A chain drive tilts an X-ray head, and its reducer needs a mounting plate on the outside of a yoke leg.

Take the middle of the reducer's foot as datum. The foot is 238 mm wide, 172 mm high and 12 mm thick. It has four M12 bolts, 210 mm apart across and 130 mm apart in height, in upright slots that let it move 6.5 mm up or down to tension the chain. Behind the plate stands a welded channel, 100 mm wide and 200 mm high, level with the datum but with its centre 20 mm further forward. It holds the plate 45 mm off the leg. The chain pulls the reducer down with up to 10 kN, 165 mm out from the plate's face. Indoors, four a year.

Pull and lever give 10 kN x 165 mm = 1.65 kN m that tries to tip the reducer off its plate. The foot pivots on its lower edge, so each upper bolt sees about 5.4 kN.

I use S235 plate, 15 mm thick, laser cut and welded to the channel. The rear bolts lie 75 mm beyond the channel's edge. There 5.4 kN x 75 mm = 0.41 kN m; spread over the upper half of the plate, 110 mm, it gives about 98 MPa. The same thickness gives the M12 threads 1.25 diameters of grip, so the holes are tapped straight through and no nuts are needed in the narrow space behind.

The plate is 250 mm wide and 220 mm high. That backs the whole foot at both ends of its tensioning travel, which needs 185 mm of height. The holes are drilled in a jig, centred on the plate, and the corners are rounded to 8 mm.

The part in OpenSCAD (millimetres):

```openscad
// Drive plate.

$fn = 96;

DRIVE_PLATE_H = 220;
DRIVE_PLATE_T = 15;
DRIVE_PLATE_W = 250;
DRIVE_PLATE_R = 8;
TILT_FOOT = [210, 130];
TILT_FOOT_D = 12;
eps = 0.01;

module corners(length, width) {
    for (i = [-1, 1], j = [-1, 1])
        translate([i * length / 2, j * width / 2])
            children();
}

linear_extrude(DRIVE_PLATE_T)
    difference() {
        offset(r = DRIVE_PLATE_R)
            square([DRIVE_PLATE_W - 2 * DRIVE_PLATE_R, DRIVE_PLATE_H - 2 * DRIVE_PLATE_R], center = true);
        corners(TILT_FOOT[0], TILT_FOOT[1])
            circle(d = TILT_FOOT_D);
    }
```
